- Outer panel of the cargo door in the flat side of an unmanned aircraft.
- Datum: the middle of the opening, x along, y up. The opening is 560 x 226 mm.
- A foam gasket round it is squeezed from 6 to 4 mm by the closed door.
- Two hinges sit above. Their leaves lie on the outside with M4 holes at x = ±158 and ±182, y = 102.
- Turn buttons at x = ±307, y = -85, press on the door's ends.
- Two square aluminium tubes, 20 mm wide and 540 long, are bonded inside at y = 80 and -101.
- Suction in a 43 m/s dive is about 1,130 Pa.
- Opened by hand several times a day, in sun and showers.
- 12 a year.

The side is flat, so the door can be a flat sheet and needs no forming tool. I rout it from ASA, which stands the sun, and paint it. A laser would melt the edges and give off hydrogen cyanide.

It laps the opening by 14 mm all round: 588 x 254 mm. That gives the gasket a seat and lets the buttons catch the ends. The corners are rounded to 22 mm.

The tubes take the long bending, so the sheet only spans the 161 mm between them. In the dive a 3 mm sheet bows about 2 mm there. A 2 mm sheet would bow nearly 7, which would show as a bulge and work the glue.

The sun works the glue too. When door and tubes warm by 40 K, the ASA grows about 1.5 mm more than the aluminium over 540 mm, or 0.8 mm at each end. A thin, hard glue line would tear there and bow the door off its gasket. So I bond the tubes with elastic polyurethane, 2 mm thick, which the 0.8 mm shears by only 40%. Small rubber pads, 2 mm thick, hold the tubes off the sheet while it sets. The tubes then reach 22 mm in from the sheet, and the lower one still swings out past the opening's edge with 0.8 mm to spare.

Four 4.5 mm holes take the hinge leaves. The buttons need none, since they only press on the surface.

The part in CadQuery (millimetres):

```python
"""Cargo door, routed from ASA. Its two tubes are bonded inside with elastic polyurethane, 2 mm thick."""

import cadquery as cq

DOOR_OPENING = (560, 226)
DOOR_LAP = 14
DOOR_T = 3
DOOR_HINGE_X = 170
SIDES = (1, -1)

# x forward, y up, z out
DOOR_SIZE = [size + 2 * DOOR_LAP for size in DOOR_OPENING]
DOOR_HINGES = [(k * DOOR_HINGE_X, DOOR_SIZE[1] / 2 + 8) for k in SIDES]
MOVING_LEAF_HOLES = [(-33, -12), (-33, 12)]  # in the hinge's frame, its x along the door's y

result = (
    cq.Workplane("XY")
    .box(*DOOR_SIZE, DOOR_T, centered=(True, True, False))
    .edges("|Z")
    .fillet(22)
    .faces(">Z")
    .workplane(origin=(0, 0, DOOR_T))
    .pushPoints([(hx - y, hy + x) for hx, hy in DOOR_HINGES for x, y in MOVING_LEAF_HOLES])
    .hole(4.5)
)
```
